Six of these posts hold a drone's top plate 21 mm above its floor, so we need 18,000 a year.

Each takes an M3 screw on its axis at both ends. The upper one enters 6 mm. The lower one enters 5 or 8 mm, depending on the place, and one post must suit all six. Allow for 1 kN of screw tension. A fitter holds the post between finger and thumb while driving the screw.

On two of the posts a soft rubber-like sleeve of 5.3 mm bore is pushed down over the full length and must stay put by its own grip. Leads and boards pass close by, so stay within 7 mm diameter. The drone flies outdoors, and every gram counts.

The longest screw enters 8 mm, so both ends are threaded 9 mm deep. That makes the post the same either way up, and no one can fit it wrongly. The 2.5 mm tapping hole runs right through.

The outside is 5.5 mm at a 4 mm collar on each end and 4.8 mm between. The soft sleeve, at 5.3 mm, grips the two collars and passes loosely over the waist, so it goes on by hand and still holds.

The thinnest ring, 4.8 outside and 3.0 inside, has 11 mm². At 1 kN that is 91 MPa, well inside what 6061-T6 bears, so steel would only add mass. All faces are round about one axis, which makes it a plain bar-turning job with a tap at each end. It is anodised for outdoor use. Small chamfers at the ends lead the sleeve on.

The model, in CadQuery:

```python
"""Short standoff."""

import cadquery as cq

ARM_T = 6
PLATE_T = 3
NOSE_H = 30  # from the plate under the drone's arms up to the top plate
BAY_H = NOSE_H - ARM_T - PLATE_T  # from the floor, which lies on the arms, up to the top plate
M3 = 3
M3_TAP_DRILL = 2.5
POST_D, POST_WAIST_D, POST_COLLAR, POST_THREAD = 5.5, 4.8, 4, 9
LEAD_IN = 0.3


def post_profile(height):
    """Outside of a standoff as (radius, z): a collar at each end and a slimmer waist."""
    r, waist = POST_D / 2, POST_WAIST_D / 2
    lower = [(r - LEAD_IN, 0), (r, LEAD_IN), (r, POST_COLLAR), (waist, POST_COLLAR + 1)]
    return lower + [(x, height - z) for x, z in reversed(lower)]


height = BAY_H

result = (
    cq.Workplane("XZ")
    .polyline([(M3 / 2, 0), *post_profile(height), (M3 / 2, height), (M3 / 2, height - POST_THREAD), (M3_TAP_DRILL / 2, height - POST_THREAD),
               (M3_TAP_DRILL / 2, POST_THREAD), (M3 / 2, POST_THREAD)])
    .close()
    .revolve(360, (0, 0, 0), (0, 1, 0))
)
```
